Two power plugs enter the side of a drone's electronics box next to each other, and rain must stay out (IP54).
- Opening in the box's flat wall: 33.7 x 9.2 mm.
- Plugs: 15.5 x 8 mm each, centres 17 mm apart along the opening. Two corners at one end of each plug are cut off by 2 mm, both plugs the same way round; the other two are rounded to a radius of 2 mm.
- The plugs are pushed in and drawn out by hand from outside when a motor controller is changed. The seal stays on the wall.
- Room outside the wall: 5 mm deep.
- -10 to +40 °C. Two per aircraft, 140 a year.

The seal has to close round two odd-shaped plugs and give way when they are pulled. Closed-cell EPDM foam does that without soaking up water. With an adhesive back it stays on the wall, and a laser cuts the shape from 3 mm sheet without a die.

The collar is 36.9 x 12.4 mm, so it laps the wall by 1.6 mm all round the opening. Each hole follows its plug's outline, cut corners included, but is 0.7 mm smaller on every side. The foam therefore presses on the whole plug.

Between the holes 2.9 mm of foam remains. The plugs leave only 1.5 mm there, so that strip is squeezed to about half, the tightest place of the seal. At 3 mm thick the collar stays within the 5 mm in front of the wall.

The part in CadQuery (millimetres):

```python
"""Lead seal."""

import cadquery as cq

LEAD_IN = 0.6
SEAL_T = 3
SEAL_LAND, SEAL_GRIP = 1.6, 0.7                                   # of the foam collars round the plugs
SINK_X = -84
ESC_XS = (SINK_X + 8.5, SINK_X - 8.5)
OUTLET_SIZE = (15.5, 8)


OUTLET_PAIR = (ESC_XS[0] - ESC_XS[1] + OUTLET_SIZE[0], OUTLET_SIZE[1])   # over two plugs side by side


def keyed(size, inset, height):
    """A plug's shell: two corners at one end are cut off, so that it mates one way only."""
    a, b, cut = size[0] / 2, size[1] / 2, size[1] / 4
    return (
        cq.Workplane("XY")
        .polyline([(a, b - cut), (a - cut, b), (-a, b), (-a, -b), (a - cut, -b), (a, cut - b)])
        .close()
        .offset2D(-inset)
        .extrude(height)
        .edges("|Z and <X")
        .fillet(cut - inset)
    )


# A collar on the box's side, through which the plugs of two controllers are pushed
seal = (
    cq.Workplane("XY")
    .rect(*(size + 2 * (SEAL_LAND + LEAD_IN) for size in OUTLET_PAIR))
    .extrude(SEAL_T)
    .edges("|Z")
    .fillet(SEAL_LAND)
)
plug = keyed(OUTLET_SIZE, SEAL_GRIP, SEAL_T)
for x in ESC_XS:
    seal = seal.cut(plug.translate((x - SINK_X, 0, 0)))

result = seal
```
